- Joins a tool head to its pole. Worst load: 100 N toward the back at a jaw's tip, at (55.5, 202) or (-73.5, 191.5).
- Y along the pole toward the tip, X across, Z forward from the pole's axis.
- Pole sleeve: bore 30.5, outside 36, mouth at Y -226, with 29 mm of depth free. Two M4 x 12 screws at Y -239, 14° off Z, opposite each other. A plastic tab, 12 wide, needs 4 mm of room under the mouth ahead of Z 11.
- Plastic shell behind: a bed 24.2 wide with its floor at Z -30.6, and M4 screws at (±8, -205), (±8, -143).
- Spool tray in front at Z -11.5: M3 at (±8, -198), (±8, -151). The spool, radius 39 about Y -178, has its back at Z -6.
- An M12 x 1 supply socket, 9 long behind a flange 14 x 2, on the axis at the sleeve end. Two 2 mm leads go from it to the head at Y -137, with a fuse 10 x 24 x 1.5 on the way.
- Rain may run down the pole. 1,000 a year.

The pole's axis runs into the spool, so the part has to step back behind it. It is a round spigot, 30.45 mm, that continues as a beam 24 mm wide lying in the shell's bed. Milling from 7075 bar makes both in one piece.

The beam is highest at the neck and steps down to Z -11.5, where the tray is screwed on. A channel 8 mm wide in its back takes the leads and widens to 19 mm for the fuse. That pocket is the weak section: 100 N x 395 mm = 39.5 N·m gives 94 MPa. The tip that stands 73.5 mm to the side also twists it: 7.35 N·m on a section open at the back, with J about 505 mm⁴, puts 51 MPa of shear in its 3.5 mm floor. Even if both met at one point, √(94² + 3 x 51²) = 129 MPa, against a yield near 500.

The supply socket screws into the spigot's end. From the bore behind it, a 5.5 mm hole at 45° brings the leads out to the channel. It starts on a spot face, so the drill doesn't wander, and leaves room for sealant against rain. The two M4 holes for the sleeve's screws open into the same bore: the 12 mm screws end only 0.5 mm short of it, which leaves no room for a closed end. So the screws go in with thread locker, fresh each time, which fills the threads against rain. They must be no longer than 12 mm: a 16 mm screw would stand 3.5 mm into the bore, among the leads.

A 0.8 mm chamfer on the underside clears the rounded corners of the moulded bed.

The model, in build123d:

```python
"""Spine. Carries the head on the pole: a spigot in the pole sleeve, and a beam behind the spool that the rear shell is screwed to.

It holds the supply socket on the axis, and the leads run in its channel."""

import math
from build123d import *

def tan(degrees):
    return math.tan(math.radians(degrees))


WALL = 2.4
REAR_DEPTH = 33
SPOOL_Y = -178
NECK_Y = -226
TAB_L = 4
NECK_PLAY = 0.3
SPOOL_D = 78
SPOOL_Z = -6
TRAY_Z = -11.5
SLEEVE_D = 36
SOCKET_SCREW = (-239, 14)
SPIGOT_D, SPIGOT_Y, SPIGOT_FLAT = 30.45, NECK_Y - 26, 11
JACK_THREAD, JACK_SEAT, LEAD_BORE, LEAD_BORE_L = 12, 10.5, 11, 23  # M12 x 1
SPINE_HALF, SPINE_END, SPINE_UNDER, SPINE_R = 12, -137, WALL - REAR_DEPTH, 3
SPINE_CHAMFER = 0.8
SPINE_STEPS = [(SPOOL_Y - SPOOL_D / 2 - 1, SPOOL_Z - 1.5), (-209, TRAY_Z)]  # Y and floor of the steps down behind the spool
CHANNEL_W, CHANNEL_Y, CHANNEL_Z, POCKET_W, POCKET_Y = 8, -212, -15, 19, (-193, -156)
LEAD_WAY_AT = (-203, -29)
LEAD_WAY_D = 5.5
LEAD_WAY_L = 37
SPOT_FACE_D, SPOT_FACE_L = 7, 17  # the drill starts square on it
SCREW_X = 8
SPINE_SCREWS, TRAY_SCREWS = ([(k * SCREW_X, y) for y in rows for k in (-1, 1)] for rows in ((-205, -143), (-20, 27)))  # the tray's from the spool's axis
TAP_DEPTH = 8
BACK = Rot(90, 0, 0)
FLIP = Rot(180, 0, 0)


def section(points):
    """Half of a round piece, as (radius, z)."""
    with BuildSketch(Plane.XZ) as half:
        Polygon(*points, align=None)
    return half.sketch


def bore(place, d, depth, point=True, lead=0):
    """A drilled hole from the place down its Z, with the drill's point and a lead-in."""
    mouth = [(d / 2 + lead, 0), (d / 2, -lead)] if lead else [(d / 2, 0)]
    with BuildPart(mode=Mode.PRIVATE) as hole:
        revolve(section([(0, 0), *mouth, (d / 2, -depth), (0, -depth - point * d / 2 / tan(70))]), Axis.Z)
    add(place * hole.part, mode=Mode.SUBTRACT)


def tapped(place, d, depth, drilled, pitch=0.5):
    """A blind thread and the tap drill's hole under it."""
    bore(place, d - pitch, drilled)
    bore(place, d, depth, point=False)


def corners(sketch, *points):
    return [sketch.vertices().sort_by_distance((*p, 0))[0] for p in points]


def socket_screws():
    return [Pos(0, SOCKET_SCREW[0], 0) * Rot(0, SOCKET_SCREW[1] + turn, 0) * Pos(0, 0, SLEEVE_D / 2) for turn in (0, 180)]


def block(x0, x1, y0, y1, z0, z1, mode=Mode.ADD):
    with Locations((x0, y0, z0)):
        Box(x1 - x0, y1 - y0, z1 - z0, align=Align.MIN, mode=mode)


SLEEVE_R = SLEEVE_D / 2
MOUTH = 0.5
LEAD_WAY = Pos(0, *LEAD_WAY_AT) * Rot(-135, 0, 0)
WEDGE_Y = NECK_Y - SPINE_UNDER - SLEEVE_R  # where the slope from the sleeve's rim meets the underside


def spine_plan():
    with BuildSketch(Plane.XY.offset(SPINE_UNDER)) as plan:
        with Locations((0, NECK_Y)):
            Rectangle(2 * SPINE_HALF, SPINE_END - NECK_Y, align=(Align.CENTER, Align.MIN))
        fillet(plan.vertices().group_by(Axis.Y)[-1], SPINE_R)
    return plan.sketch


def spine_channel():
    with BuildSketch(Plane.XY.offset(SPINE_UNDER)) as channel:
        with Locations((0, CHANNEL_Y)):
            RectangleRounded(CHANNEL_W, SPINE_END - CHANNEL_Y + 10, SPINE_R + 0.2, align=(Align.CENTER, Align.MIN))
        with Locations((0, sum(POCKET_Y) / 2)):
            RectangleRounded(POCKET_W, POCKET_Y[1] - POCKET_Y[0], SPINE_R + 0.2)
    return channel.sketch


(y0, z0), (y1, z1) = SPINE_STEPS
with BuildPart() as beam:
    extrude(spine_plan(), amount=SPIGOT_FLAT - SPINE_UNDER)
    chamfer(beam.edges().group_by(Axis.Z)[0].sort_by(Axis.Y)[1:], SPINE_CHAMFER)
    with BuildSketch(Plane.YZ) as side:
        Polygon((NECK_Y, -SLEEVE_R), (WEDGE_Y, SPINE_UNDER), (SPINE_END, SPINE_UNDER), (SPINE_END, z1), (y1, z1), (y1, z0), (y0, z0), (y0, SPIGOT_FLAT), (NECK_Y, SPIGOT_FLAT), align=None)
        fillet(corners(side, *SPINE_STEPS), SPINE_R)
    extrude(amount=SPINE_HALF, both=True, mode=Mode.INTERSECT)
    extrude(spine_channel(), amount=CHANNEL_Z - SPINE_UNDER, dir=(0, 0, 1), mode=Mode.SUBTRACT)
r, end = SPIGOT_D / 2, Pos(0, SPIGOT_Y, 0) * BACK
with BuildPart() as spine:
    with BuildSketch():
        Polygon((0, SPIGOT_Y), (r - MOUTH, SPIGOT_Y), (r, SPIGOT_Y + MOUTH), (r, NECK_Y), (0, NECK_Y), align=None)
    revolve(axis=Axis.Y)
    block(-r, r, NECK_Y - TAB_L - NECK_PLAY, NECK_Y, SPIGOT_FLAT, r, Mode.SUBTRACT)
    add(beam.part)
    bore(end, LEAD_BORE, LEAD_BORE_L)
    bore(end, JACK_THREAD, JACK_SEAT, point=False)
    bore(LEAD_WAY, SPOT_FACE_D, SPOT_FACE_L, point=False)
    bore(LEAD_WAY, LEAD_WAY_D, LEAD_WAY_L)
    for place in socket_screws():
        bore(place, 4, SLEEVE_R - 3)  # M4, open to the leads' bore: thread locker keeps rain out, and screws are 12 long at most
    for at in SPINE_SCREWS:
        tapped(Pos(*at, SPINE_UNDER) * FLIP, 4, TAP_DEPTH + 1, TAP_DEPTH + 2.5, 0.7)
    for x, y in TRAY_SCREWS:
        tapped(Pos(x, y + SPOOL_Y, TRAY_Z), 3, TAP_DEPTH, TAP_DEPTH + 1.5)

result = spine.part
```
